The floor of one side of a four-wheeled robot's frame; it joins two steered wheels to the tubes. Datum: midway between the steering axes; x outward, y rearward, in mm.
- Steering axes at (0, ±720). Each bearing takes 12 M12 screws on a 296 circle. Between it and this floor lies a loose machined ring, bedded on levelling resin; four M6 screws on a 348 circle hold the ring while the resin sets.
- A 204 hub on each steering axis turns in this floor's plane. Its 16 mm stop pin points outward when straight, reaches radius 116, and must stop at 93° either way.
- Frame tubes above: outer edges at x -308 and 293, y -1088 and 1048; clear width between the long ones 481.
- A battery hangs below on eight M10 screws at y ±398; its leads rise at (15, 20).
- Steering motors, guards, corner posts and an electrics tray are screwed on from M6 to M10.
- Sensor cables need a 25 mm grommet hole at (200, ±935).
- Each wheel: 4.2 kN upward, and 2.1 kN sideways at the ground, 1,100 below.
- Left and right are needed; 40 a year in all.

The side force makes 2.1 kN × 1.1 m = 2.3 kNm at each bearing, about 4.8 kN up and down at the two long tubes, and the upward load adds 2.2 kN at the nearer one. Between the bolt circle and the nearer tube that acts on 85 mm of plate. Over a strip 330 mm wide, 10 mm thick, it gives about 108 MPa, so I use 10 mm S355. It also gives an M10 screw a full diameter of thread.

The plate is laser cut and tapped. Its edge stays 8 mm inside the tubes' edges, which leaves a ledge for the weld.

The steering stop costs no extra piece. Each bore is 212 mm, opened to 240 mm over a sector on the outer side. The pin runs in that sector and meets its ends with 10 mm of overlap. The 330 × 560 mm window lets the battery leads up and saves about 14 kg. All holes go right through, so the same plate, turned over, serves the other side.

CAD program (CadQuery, mm):

```python
"""Deck. One plate serves both sides, turned over."""

from math import asin, cos, degrees, radians, sin
import cadquery as cq

CLEAR = {3: 3.4, 4: 4.5, 5: 5.5, 6: 6.6, 8: 9, 10: 11, 12: 13.5}  # ISO 273 medium


def ring(count, circle, start=0):
    """Evenly spaced points on a bolt circle."""
    return [(circle / 2 * cos(a), circle / 2 * sin(a)) for a in (radians(start + 360 * k / count) for k in range(count))]


def grid(xs, ys):
    return [(x, y) for x in xs for y in ys]


def both(size):
    return (-size, size)


def polar(length, angle):
    return (length * cos(radians(angle)), length * sin(radians(angle)))


TRACK = 2250
WHEELBASE = 1440
POD_X = 815
POD_W = 605
POD_FRONT = -1090
POD_REAR = 1050
SKIN = 2
DECK_T = 10
DECK_INSET = 8
FRAME_IN, FRAME_OUT = POD_X + SKIN, POD_X + POD_W - SKIN
DECK_WINDOW = (330, 560)
DECK_GLAND = (200, 215)
ENTRY_HOLE = 25
DECK_BORE = 212
SLEW_OUTER = ring(12, 296, 15)
SEAT_SCREWS = ring(4, 348, 45)
STEER_STOP = 93
STOP_PIN_D = 16
STOP_SECTOR = 240
MODULE = 3
GEAR_TEETH = 76
PINION_TEETH = 19
CENTRES = MODULE * (GEAR_TEETH + PINION_TEETH) / 2
STOOL_HALF = 160
STOOL_SPAN = (-84, 63)
STOOL_SCREWS = grid(both(196), both(40))
GEAR_GUARD_SCREWS, PINION_GUARD_SCREWS = grid(both(STOOL_HALF + 17), (-CENTRES - 50,)), grid(both(120), (STOOL_SPAN[1] + 20,))
BOX_IN = -295
BOX_OUT = 235
BOX_HALF = 375
BOX_MID = (BOX_IN + BOX_OUT) / 2
BOX_HANGERS = [(x, BOX_HALF + 23) for x in (BOX_MID - 210, BOX_MID - 70, BOX_MID + 70, BOX_MID + 210)]
TRAY_X = -8
TRAY_MOUNTS = grid((-210, 194), both(290))
POST_SCREWS = ((243, 140), (243, 220))


def plate(centre, width, height, radius):
    """A deck-thick rectangle with rounded corners."""
    return cq.Workplane("XY").moveTo(*centre).rect(width, height).extrude(DECK_T).edges("|Z").fillet(radius)


def punch(body, d, points):
    """Round holes through the deck."""
    return body.pushPoints(points).circle(d / 2).cutBlind(DECK_T)


def steering_bore():
    """The gear's stop pin runs in the wider sector, and meets its ends."""
    wide, narrow = STOP_SECTOR / 2, DECK_BORE / 2
    # each end of the sector lies half a pin beyond the stop angle
    wide_end = STEER_STOP + degrees(asin(STOP_PIN_D / 2 / wide))
    narrow_end = STEER_STOP + degrees(asin(STOP_PIN_D / 2 / narrow))
    return (
        cq.Workplane("XY")
        .moveTo(*polar(wide, -wide_end))
        .threePointArc((wide, 0), polar(wide, wide_end))
        .lineTo(*polar(narrow, narrow_end))
        .threePointArc((-narrow, 0), polar(narrow, -narrow_end))
        .close()
        .extrude(DECK_T)
    )


inner, outer = FRAME_IN + DECK_INSET - TRACK / 2, FRAME_OUT - DECK_INSET - TRACK / 2
front, rear = POD_FRONT + SKIN + DECK_INSET, POD_REAR - SKIN - DECK_INSET

deck = plate(((inner + outer) / 2, (front + rear) / 2), outer - inner, rear - front, 10)
deck = deck.cut(plate((TRAY_X, 0), *DECK_WINDOW, 40))
deck = punch(deck, 6, TRAY_MOUNTS)
for end in both(1):
    about_axis = lambda points: [(x, end * (WHEELBASE / 2 + y)) for x, y in points]
    deck = deck.cut(steering_bore().translate((0, end * WHEELBASE / 2, 0)))
    deck = punch(deck, CLEAR[12], about_axis(SLEW_OUTER))
    deck = punch(deck, 6, about_axis(SEAT_SCREWS))
    for d, screws in ((10, STOOL_SCREWS), (6, GEAR_GUARD_SCREWS + PINION_GUARD_SCREWS)):
        deck = punch(deck, d, about_axis([(x, -y - CENTRES) for x, y in screws]))
    deck = punch(deck, 8, about_axis(POST_SCREWS))
    deck = punch(deck, ENTRY_HOLE, about_axis([DECK_GLAND]))
    deck = punch(deck, 10, [(x, end * y) for x, y in BOX_HANGERS])

result = deck
```
